Two spring cylinders help a robot's lower arm. Each pulls on a pin that stands out from the robot's frame. We need 600 pins a year.

From the frame's machined face, outward:
- The frame has an M24 thread, 55 mm deep, in a spot face of 50 mm diameter.
- The cylinder's eye runs on a self-aligning bearing, 25 × 52 × 23 mm, centred 40 mm out. The eye is 35 mm thick, and its inner lip has a 46 mm bore.
- A 3 mm washer and a slotted nut M25×1.5, 7 mm wide, hold the bearing's inner ring.

The pull is 1 to 5 kN, square to the pin, and swings through nearly 90° to either side as the arm moves. The pin must be fitted and removed with the frame in place, using an ordinary spanner.

The pull acts 40 mm out from the frame, so the pin is a cantilever with 5 kN × 40 mm = 200 Nm at its root. The weakest section is the 19 mm relief behind the M24 thread. If it had to carry all of that alone it would see about 300 MPa, and the load repeats, so I choose 42CrMo4. A 44 mm collar, drawn hard against the spot face, takes most of the bending off the relief.

The collar ends 1 mm short of the eye. From there a 31 mm shoulder reaches through the eye's lip and stops the bearing's inner ring. The 25 mm seat is ground, 0.02 mm over size, so that the ring doesn't creep. The M25×1.5 thread follows after a short relief.

Two flats, 36 mm across, are milled on the collar for the spanner. Everything else is round and turned from bar. An 8 mm centre hole marks the outer end.

The model, in CadQuery:

```python
"""Lower balancer pin. z = 0 is the inner end of the M24 thread and z points outward; the frame's machined face lies at z = 40."""

from itertools import accumulate
import cadquery as cq

LEAD_IN = 0.5
SNUG = 0.02
BALANCER_Y = 290
EAR_FACE = 250
BEARING_BORE, BEARING_WIDTH = 25, 23
EYE_RACE = BEARING_WIDTH / 2
COLLAR = 44
FLATS = 36


def contour(steps):
    """The (radius, z) outline of turned steps, with a lead-in on each open corner."""
    ends = list(accumulate(length for _, length in steps))
    points = []
    for k, ((d, length), z1) in enumerate(zip(steps, ends)):
        z0 = z1 - length
        open_start = k == 0 or d - steps[k - 1][0] > 3 * LEAD_IN
        open_end = k == len(steps) - 1 or d - steps[k + 1][0] > 3 * LEAD_IN
        points += [(d / 2 - LEAD_IN, z0), (d / 2, z0 + LEAD_IN)] if open_start else [(d / 2, z0)]
        points += [(d / 2, z1 - LEAD_IN), (d / 2 - LEAD_IN, z1)] if open_end else [(d / 2, z1)]
    return points


# Each turned step as (diameter, length)
steps = [
    (24, 34),  # M24 thread
    (19, 6),
    (COLLAR, BALANCER_Y - EYE_RACE - 7 - EAR_FACE),
    (31, 7),
    (BEARING_BORE + SNUG, 2 * EYE_RACE),  # ground
    (22, 3),
    (25, 10),  # M25 x 1.5 thread
]
ends = list(accumulate(length for _, length in steps))

pin = (
    cq.Workplane("XZ")
    .polyline([(0, 0), *contour(steps), (0, ends[-1])])
    .close()
    .revolve(360, (0, 0), (0, 1))
)

# Spanner flats on the collar
spanner_flats = (
    cq.Workplane("XY", origin=(0, 0, ends[2]))
    .rarray(FLATS + 18, 1, 2, 1)
    .rect(18, 48)
    .extrude(-14)
)

# Flat-bottomed drilling in the outer end
drill = cq.Workplane("XY", origin=(0, 0, ends[-1])).circle(8 / 2).extrude(-5)

result = pin.cut(spanner_flats).cut(drill)
```
